A small motor in a toy car drives a 36-tooth crown gear through this pinion, at 6 to 1 and module 0.5, and 4,000 are needed a year. Distances run from the motor's front face: a bearing boss stands out 0.7 mm and must not be rubbed, the shaft, knurled to 1 mm, ends at 4 mm, the crown gear's teeth lie between 1.8 and 2.8 mm, with tips 1.2 to 1.35 mm to one side of the shaft's axis and 1.1 mm high, and the hub of that gear begins at 8.8 mm. The motor gives 1 mN m when stalled and turns at up to 6,000 rpm, dry; the kit maker presses the pinion on and needs it to stop at the right depth by itself.

Six to one against 36 teeth leaves six teeth. So few are undercut at the root; to lessen this, I shift the profile outward by 0.35 of the module. The tips are 4.25 mm across, which still clears the bottom of the crown gear's teeth by 0.18 mm.

Nylon PA6 is tough enough for the thin ring round the bore, 0.58 mm at the tooth roots, and runs dry. The tooth force is only 1/1.5 = 0.67 N.

The bore is 0.94 mm, a press fit on the knurl, and blind at 3 mm. The shaft's end stops on its floor, which leaves 0.3 mm to the motor's boss with no gauge. The pinion is 3.8 mm long and so covers the mating teeth with room at both ends.

Its closed end takes the gate in the middle. The melt then flows evenly round the bore and leaves no weld line where the press fit pulls.

The model, in build123d:

```python
"""Pinion. Axis z, from the end by the motor, which sits 1 mm out from the motor's front face. The outer end is closed, so the melt runs round the bore without a weld line."""

import math
from build123d import *

lead_in = 0.3
point = 0.2
motor_boss_l = 0.7
shaft_d, shaft_l = 1, 4  # over the crests of its knurl
motor_x = 24  # the motor's front face, from the middle of the car; it cancels out in the bore's depth
module, pressure_angle = 0.5, 20
pinion_teeth = 6
pinion_shift = 0.35
pinion_d, pinion_l, pinion_gap = 4.25, 3.8, 0.3  # the gap is to the motor's boss
pinion_bore = shaft_d - 0.06  # blind: the knurled shaft's end stops on its floor
tooth_root_r = 0.12
pinion_x = motor_x + motor_boss_l + pinion_gap
pinion_depth = motor_x + shaft_l - pinion_x


def pinion_outline():
    """Involute teeth, one of them along +y."""
    alpha = math.radians(pressure_angle)
    pitch_r = module * pinion_teeth / 2
    base_r, foot_r, tip_r = pitch_r * math.cos(alpha), pitch_r - module * (1.25 - pinion_shift), pinion_d / 2

    def point(r, tooth, side):
        roll = math.acos(min(1, base_r / r))
        half = (math.pi / 2 + 2 * pinion_shift * math.tan(alpha)) / pinion_teeth + math.tan(alpha) - alpha - math.tan(roll) + roll
        turn = math.pi / 2 + 2 * math.pi * tooth / pinion_teeth + side * half
        return r * math.cos(turn), r * math.sin(turn)

    with BuildSketch() as outline:
        with BuildLine():
            for k in range(pinion_teeth):
                for side in (-1, 1):
                    Line(point(foot_r, k, side), point(base_r, k, side))
                    Spline(*[point(base_r + (tip_r - base_r) * n / 4, k, side) for n in range(5)])
                RadiusArc(point(tip_r, k, -1), point(tip_r, k, 1), -tip_r)
                RadiusArc(point(foot_r, k, 1), point(foot_r, k + 1, -1), -foot_r)
        make_face()
        fillet([v for v in outline.vertices() if math.hypot(v.X, v.Y) < foot_r + 0.01], tooth_root_r)
    return outline.sketch


teeth = pinion_outline()
with BuildPart() as pinion:
    extrude(teeth, amount=pinion_l)
    with Locations(Plane.XY.rotated((180, 0, 0))):
        CounterSinkHole(pinion_bore / 2, pinion_bore / 2 + lead_in / 2, depth=pinion_depth, counter_sink_angle=60)

result = pinion.part
```
